- The body of a driven roller that stretches packaging film 500 mm wide.
- A rubber sleeve 5 mm thick is glued over it; the finished roller measures 80 across.
- A solid steel journal is pressed 20 mm into each end, up to a flange. Its plug is turned to suit the core.
- From one end of the core as datum, the journals' bearings, each 10 mm wide, begin 10 mm before it and 537 mm past it. Steel arms swing across the roller's ends between them; with the journals' 3 mm flanges they leave room for 525 mm of core.
- Load: up to 800 N of film force, spread over the width, and 32 N m of torque.
- Speed: up to 300 rpm. It must run true and not sag visibly.
- It rides on a lifted carriage, so keep it light.
- Dry, dusty. 600 a year.

A hollow core is light and stiff, and tube comes ready-made. The finished 80 mm less two 5 mm sleeve walls gives 70 outside; the wall is 3 mm.

Under 800 N, over the 557 mm between the bearings' middles, it bends to 6 MPa and sags 0.03 mm, so S235 is ample. The length is 516, which gives the film about 8 mm of spare rubber at each edge.

Stock tube isn't round enough inside to carry a journal true. Each end is therefore bored to 65 mm for 21 mm, one more than the plug, with a small lead-in. Turning also squares the ends, against which the journals' flanges sit.

With a plug 0.08 over size, the 2.5 mm wall left at the seat is stretched about to its yield. It then still grips with some 270 N m by friction against the 32 needed, so no pin or weld is wanted. The tube is zinc plated with the seats masked.

The part in FreeCAD (millimetres):

```python
"""Roller core."""

import FreeCAD as App
import Part
from FreeCAD import Vector

CORE_D = 70
CORE_WALL = 3
ROLLER_Z0 = 52
ROLLER_Z1 = 568
CORE_SEAT = 65
PLUG = 20


def spin(*profile):
    """Revolves a half section of (diameter, z) about Z."""
    points = [Vector(d / 2, 0, z) for d, z in profile]
    section = Part.Face(Part.makePolygon(points + points[:1]))
    return section.revolve(Vector(0, 0, 0), Vector(0, 0, 1), 360)


half = [(CORE_D - 2 * CORE_WALL, PLUG + 1), (CORE_SEAT, PLUG + 1), (CORE_SEAT, 0.5), (CORE_SEAT + 1, 0), (CORE_D, 0)]
core = spin(*half, *[(d, ROLLER_Z1 - ROLLER_Z0 - z) for d, z in half[::-1]])

result = core
Part.show(result)
```
